The floor of a prosthetic hand's chassis joins two ribs, the wrist and a thumb that swings by hand. With the wrist axis as origin, y toward the palm and the underside at z = 25 mm, an 11.97 mm pilot and three M3 screws come from below (11.3 mm radius, at 52, 128 and 270 degrees); the ribs stand on top at x = ±11, with M3 threads at y = -5.5 and 3.5; two M2 shell screws enter from the back at x = -16.8 and 18.2, z = 30. The thumb turns about x = -9.3, y = 18.8 on a post with an M5x0.5 stud, 7 mm long, its 16 mm washer pressed on the top face with 490 N, while a 3 mm pin under it, on a 5.5 mm radius, must stop at 252 and 320 degrees; the pull is 230 N, for 150 hands a year.

Threads in two directions and a flat face for the thumb make this a milled part, in 7075. It is 7.5 mm thick, which gives the post's 7 mm stud its full thread. The rib screws' heads sink into the underside and leave 3 mm under them, so the wrist's collar can lie flat against the plate.

The outline follows the screws. The back edge is at y = -10.5, but the wrist screw at 270 degrees stands at y = -11.3, so a tongue runs out to y = -17 round it. An ear of 8 mm radius carries the thumb's washer.

The stop is a curved slot in the top face, 3.2 mm wide and 2.5 mm deep, whose ends meet the pin at its two angles. It is blind, so the underside stays closed there. The two M2 holes are tapped into the back edge in a jig, 6.3 mm deep.

The model, in build123d:

```python
"""Base plate."""

import math
from functools import cache
from build123d import *

LEAD_IN = 0.3
M3_CLEAR = 3.4
M3_HEAD = 6
SWING_AT = (-9.3, 18.8)
THUMB_HEADING = 68
SWING_RANGE = (-12, 56)  # at its inner stop the thumb meets index and middle finger
POST_THREAD = 5
STOP_PIN = (3, 8)
STOP_R = 5.5
STOP_ANGLE = 240
STOP_SLOT = (3.2, 2.5)
PLATE_Z, PLATE_HALF, PLATE_Y, PLATE_BACK, EAR_R, PILOT = (25, 32.5), 20.2, (-10.5, 13), -17, 8, (12, 2)
RIB_X = 11
RIB_SCREWS = (-5.5, 3.5)
GRIP = 3
BOLT_R = 11.3
BOLT_ANGLES = (52, 128, 270)
SHELL_SCREW_X = (-16.8, 18.2)
SHELL_SCREW_Z = 30
CUT = Mode.SUBTRACT


def polar(radius, angle, centre=(0, 0)):
    return centre[0] + radius * math.cos(math.radians(angle)), centre[1] + radius * math.sin(math.radians(angle))


def outline(points):
    """A face through these corners, in any order of turning."""
    area = sum(a[0] * b[1] - a[1] * b[0] for a, b in zip(points, [*points[1:], points[0]]))
    return Face(Wire.make_polygon(points if area > 0 else points[::-1]))


def disc(radius, at=(0, 0)):
    return Face(Wire.make_circle(radius, Plane((*at, 0))))


def prism(shape, plane, start, end):
    """A sketch or face, drawn on that plane, from start to end along the plane's normal."""
    solids = [Solid.extrude(plane.offset(start) * face, plane.z_dir * (end - start)) for face in shape.faces()]
    return solids[0] if len(solids) == 1 else Compound(solids)


def upright(shape, start, end):
    return prism(shape, Plane.XY, start, end)


def turned(profile):
    """A solid about Z from corners (diameter, z)."""
    return Solid.revolve(Plane.XZ * outline([(d / 2, z) for d, z in profile]), 360, Axis.Z)


def mouth(d, at, into, size=LEAD_IN):
    """The lead-in of a bore, at a point and pointing into the piece."""
    return Solid.make_cone(d / 2 + size, d / 2, size, Plane(at, z_dir=into))


def blind(d, at, into, depth):
    """A tapped hole: the thread, three pitches of core hole under it, and the drill's point."""
    core = d - {2: 0.4, 3: 0.5}[d]
    end = depth + 3 * (d - core)
    return Plane(at, z_dir=into) * turned([(0, 0), (d, 0), (d, depth), (core, depth), (core, end), (0, end + 0.18 * core)])


def pin_track(centre, radius, start, turn, width, pin):
    """A curved slot at whose ends a pin stops."""
    spare = math.degrees((width - pin) / 2 / radius)
    with BuildSketch() as slot:
        SlotArc(CenterArc(centre, radius, start + spare, turn - 2 * spare, mode=Mode.PRIVATE), width)
    return slot.sketch


def stop_slot():
    """In the base plate: its ends are the side grip and the opposed grips."""
    return pin_track(SWING_AT, STOP_R, STOP_ANGLE + THUMB_HEADING - SWING_RANGE[1], SWING_RANGE[1] - SWING_RANGE[0], STOP_SLOT[0], STOP_PIN[0])


BOLTS = [polar(BOLT_R, angle) for angle in BOLT_ANGLES]
RIB_BOLTS = [(side * RIB_X, y) for side in (-1, 1) for y in RIB_SCREWS]
LUG_THREAD = 6.3


@cache
def plate_outline():
    with BuildSketch() as plate:
        (back, front), (x, y) = PLATE_Y, SWING_AT
        add(outline([(-PLATE_HALF, back), (-12, back), (-6, PLATE_BACK), (6, PLATE_BACK), (12, back), (PLATE_HALF, back), (PLATE_HALF, 4), (12, front), (x + EAR_R, front), (x + EAR_R, y),
                     (x - EAR_R, y), (x - EAR_R, 11), (-PLATE_HALF, 4)]))
        fillet([v for v in plate.vertices() if v.Y < y - 1 and (abs(v.X) < PLATE_HALF - 1 or v.Y > 0)], 3.2)
        fillet([v for v in plate.vertices() if abs(v.X) > PLATE_HALF - 0.01 and v.Y < 0], 0.8)
        with Locations(SWING_AT):
            Circle(EAR_R)
    return plate.sketch


low, high = PLATE_Z
with BuildPart() as plate:
    add(upright(plate_outline(), low, high))
    add([upright(disc(PILOT[0] / 2), low, high), mouth(PILOT[0], (0, 0, low), (0, 0, 1))], mode=CUT)
    add([upright(disc(1.5, at), low, high) for at in BOLTS], mode=CUT)  # M3
    add([upright(disc(M3_CLEAR / 2, at), low, high) for at in RIB_BOLTS], mode=CUT)
    add([upright(disc(M3_HEAD / 2, at), low, high - GRIP) for at in RIB_BOLTS], mode=CUT)
    add([upright(disc(POST_THREAD / 2, SWING_AT), low, high), upright(stop_slot(), high - STOP_SLOT[1], high)], mode=CUT)
    add([blind(2, (x, PLATE_Y[0], SHELL_SCREW_Z), (0, 1, 0), LUG_THREAD) for x in SHELL_SCREW_X], mode=CUT)

result = plate.part
```
